- A round guard encircles a drone's rotors. It is made of two half hoops, and this piece joins their ends at the outermost point.
- Datum: the guard's centre, with angles measured from the joint.
- Half hoops: thin flat-oval tube 24 mm high, outside radius 386.5 mm, with about 18 mm of flat height. Their ends stand 1.3 mm apart.
- The hoops' outer walls have 3.2 mm holes for 3 mm rivets at 2 and 20 degrees to each side.
- At 15 degrees on one side an M3 screw passes through into a spoke.
- Load: a wall may press on the guard with 50 N from outside.
- It touches a wall first when the drone drifts into it diagonally. Outdoor use.
- 80 pieces a year.

The two ends need a bridge that reaches well past the joint and lies against the hoop's flat outside. A curved strip of 5052-H32 sheet does that, and needs only laser cutting and rolling.

The strip is 1 mm thick and 35 mm high, rolled to an inside radius of 386.5 mm. It spans 45 degrees, about 304 mm, so the holes at 20 degrees still have 15 mm of metal beyond them. Two 3.2 mm holes beside the joint hold the ends in line; the outer two hold the strip's tips down. A 3.4 mm hole lets the spoke's screw clamp strip and hoop together. The corners are cut off by 5 mm so that they do not snag.

Its weak direction is a push straight at the joint. There the strip bends alone, with 35 x 1² / 6 = 5.8 mm³. That case needs a test at 50 N.

CAD program (build123d, mm):

```python
"""Hoop splice."""

from build123d import *

M3_CLEAR = 3.4
HOOP_R = 381
HOOP_T = 5.5
HOOP_OUT = HOOP_R + HOOP_T
SPLICE_H, SPLICE_T, SPLICE_ARC, SPLICE_CORNER, RIVET_ANGLES, RIVET_HOLE = 35, 1, 45, 5, (-20, -2, 2, 20), 3.2
SPOKE_ANGLES = (105, -135, -15)


def on_hoop(angle, radius):
    """A place about the guard's axis whose z looks outward."""
    return Rot(0, 0, angle) * Location((radius, 0, 0), (0, 90, 0))


def splice_spokes():
    return [a for a in SPOKE_ANGLES if abs(a) < SPLICE_ARC / 2]


def splice_holes():
    return [(a, d) for angles, d in ((RIVET_ANGLES, RIVET_HOLE), (splice_spokes(), M3_CLEAR)) for a in angles]


with BuildPart() as splice:
    with BuildSketch(Plane.XZ.rotated((0, 0, -SPLICE_ARC / 2))):
        with Locations((HOOP_OUT + SPLICE_T / 2, 0)):
            Rectangle(SPLICE_T, SPLICE_H)
    revolve(axis=Axis.Z, revolution_arc=SPLICE_ARC)
    chamfer(splice.edges().filter_by(lambda e: e.length < 2 * SPLICE_T), SPLICE_CORNER)
    for angle, d in splice_holes():
        with Locations(on_hoop(angle, HOOP_OUT)):
            Cylinder(d / 2, 4 * SPLICE_T, mode=Mode.SUBTRACT)

result = splice.part
```
